A lift has to travel up through a hollow perch to turn a small bird's head. Heights count from the top of the deck that the perch stands on, and sideways distances from the bird's middle plane, which holds the perch's axis. The lifting pad lies at -21.5 mm. The bird's lever rests on the part at a height of 26.1 mm; it is 0.6 mm thick, with its faces 2.4 and 3.0 mm to the side, and straddles the part with a notch 1.6 mm wide. On the way are the perch's 4 mm bore, a socket with a 3.6 mm bore, and a 1 mm frame plate on the middle plane, with a second push part on its far side. The stroke is 3.7 mm against up to 0.9 N, six times in a turn of the cam. A guide will be drilled to suit. 150 a year.

Half of the 3.6 bore, less half of the frame plate, leaves 1.3 mm. A 0.8 wire with its axis 1.15 off the middle plane fits there, with 0.25 to the frame and to the bore. It is 47.1 long from the pad to the hook's axis. Even with no guide it would buckle only at about π² x 193,000 x 0.02 / 47² = 17 N, against 0.9.

The top is bent over sideways as a hook for the lever. With a bend radius of 1.2 the straight part begins 2.35 from the middle plane, just before the lever's near face, so the lever rests on straight wire. The hook ends at 4.0, 1 mm beyond the lever, and the lever's notch keeps it from swivelling, so it can't drop off.

Stainless 304 wire needs no plating inside the tube. One bend makes the whole piece.

The model, in CadQuery:

```python
"""Low head rod.

The origin is the middle of its foot, on the lifting pad; z is up, and y points away from the bird's middle plane, which lies at y = -1.15.
HEAD_PAD_Z and PERCH_TOPS count from the table, 90 under the deck's top.
"""

import math
import cadquery as cq


def sin(angle):
    return math.sin(math.radians(angle))


def cos(angle):
    return math.cos(math.radians(angle))


TOUCH = 0.02  # between a follower and what it rides on
HEAD_PAD_Z = 68.5
PERCH_TOPS = (108, 137.5)
BIRD_ROD_D = 0.8
ROD_SIDE = 1.15
HOOK_R = 1.2
HOOK_END = 4
CRANK_PIVOT = (7.4, 9.5)
CRANK_TILT = 14
HEAD_HOOK_Z = CRANK_PIVOT[1] - CRANK_PIVOT[0] * sin(CRANK_TILT) / cos(CRANK_TILT)


def rod_path(length, radius):
    """A bird's rod, from its foot up to the hook that stands out sideways."""
    return (
        cq.Workplane("YZ")
        .moveTo(0, 0)
        .lineTo(0, length - radius)
        .tangentArcPoint((radius, length), relative=False)
        .lineTo(HOOK_END - ROD_SIDE, length)
    )


HEAD_ROD_LS = [top + HEAD_HOOK_Z - HEAD_PAD_Z - TOUCH for top in PERCH_TOPS]
d = BIRD_ROD_D
path = rod_path(HEAD_ROD_LS[0], HOOK_R)

result = cq.Workplane("XY").circle(d / 2).sweep(path)
```
